- Working face of a welding table: parts are clamped to it and the return current passes through it.
- Datum: centre of the face, x across, y along.
- Accessories need 16 +0.2 mm holes at 50 mm pitch, the first at x = ±25, y = ±25, the last 25 mm from each edge.
- The frame's outer faces lie at x = ±300 and y = ±400, flush with this part. Its plates are 8 ±0.2 mm thick and bear from below.
- Frame tabs, 30 mm long and 7.7 mm high, rise at the x = ±300 sides at y = -300, 0, 300, and at the y = ±400 ends at x = ±150. None may stand above the face.
- Ribs 8 mm thick bear below at x = 0 and y = ±150.
- A 2,500 N clamp between supports may dent the face by 0.5 mm.
- Position marks must be readable without a tape.
- Mass at most 32 kg; spatter and grinding; 300 a year.

Dent and mass fix the thickness. The largest bay is about 290 mm square. In 8 mm steel with hinged edges, the clamp dents it by 0.0116 x 2,500 x 290²/9.85x10⁶ = 0.25 mm, and the holes add a little. At 6 mm it would be 0.59 mm; at 10 mm the plate would weigh about 34 kg. At 8 mm it weighs 27.5 kg.

S355 is left bare to conduct. Fibre laser cutting makes the 192 holes, the outline and the marks in one set-up, with no tooling. Holes are 16.1 mm, mid-band.

The ten tab seats are notches open at the edge, so frame plates can slide in from outside. They are 8 mm deep and 30.3 mm long, giving 0.3 mm of play. Corner reliefs of 1 mm radius let the tabs seat, and over 10 mm of metal remains to the nearest hole.

Engraved lines, 0.3 mm wide and deep, run midway between the holes and stop 5 mm from the edges.

CAD program (FreeCAD, mm):

```python
"""Top plate. The origin is at the centre of the underside; the working face is at z = T."""

import FreeCAD as App
import Part
from FreeCAD import Vector
import math

LENGTH = 800  # along y
WIDTH = 600  # along x
T = 8  # all plates; the heavy tables of the 16 system have 12, so this one takes bolts with a grip for 8
HOLE_D = 16.1
PITCH = 50
LINE_W, LINE_DEPTH = 0.3, 0.3  # the engraved measuring grid, midway between the holes
LINE_MARGIN = 5  # from the top's edges
TAB = 30
PLAY = 0.3  # a slot is this much larger than its tab
RELIEF_R = 1
SIDE_TOP_TABS = (-300, 0, 300)
END_TOP_TABS = (-150, 150)


def cut_slots(plate, places, width, height):
    """Slots, or notches if centred on an edge, with a relief in each corner."""
    arcs = []
    for sx, sy in ((1, 1), (-1, 1), (-1, -1), (1, -1)):
        corner = Vector(sx * width / 2, sy * height / 2, 0)
        ends = [corner - Vector(0, sy * RELIEF_R, 0), corner - Vector(sx * RELIEF_R, 0, 0)]
        if sx != sy:
            ends.reverse()
        middle = corner + Vector(sx, sy, 0) * (RELIEF_R / math.sqrt(2))
        arcs.append((ends[0], middle, ends[1]))
    edges = []
    for i, (start, middle, end) in enumerate(arcs):
        edges.append(Part.Arc(start, middle, end).toShape())
        edges.append(Part.LineSegment(end, arcs[(i + 1) % 4][0]).toShape())
    slot = Part.Face(Part.Wire(edges)).extrude(Vector(0, 0, T))
    return plate.cut([slot.translated(Vector(x, y, 0)) for x, y in places])


def spread(count):
    """Centred positions, one pitch apart."""
    return [(i - (count - 1) / 2) * PITCH for i in range(count)]


top = Part.makeBox(WIDTH, LENGTH, T, Vector(-WIDTH / 2, -LENGTH / 2, 0))
top = cut_slots(top, [(s * WIDTH / 2, y) for s in (-1, 1) for y in SIDE_TOP_TABS], 2 * T, TAB + PLAY)
top = cut_slots(top, [(x, s * LENGTH / 2) for s in (-1, 1) for x in END_TOP_TABS], TAB + PLAY, 2 * T)
top = top.cut([
    Part.makeCylinder(HOLE_D / 2, T, Vector(x, y, 0))
    for x in spread(WIDTH // PITCH)
    for y in spread(LENGTH // PITCH)
])

lines = [
    Part.makeBox(LINE_W, LENGTH - 2 * LINE_MARGIN, LINE_DEPTH,
                 Vector(x - LINE_W / 2, -LENGTH / 2 + LINE_MARGIN, T - LINE_DEPTH))
    for x in spread(WIDTH // PITCH - 1)
]
lines += [
    Part.makeBox(WIDTH - 2 * LINE_MARGIN, LINE_W, LINE_DEPTH,
                 Vector(-WIDTH / 2 + LINE_MARGIN, y - LINE_W / 2, T - LINE_DEPTH))
    for y in spread(LENGTH // PITCH - 1)
]
top = top.cut(lines[0].multiFuse(lines[1:]).removeSplitter())

result = top
Part.show(result)
```
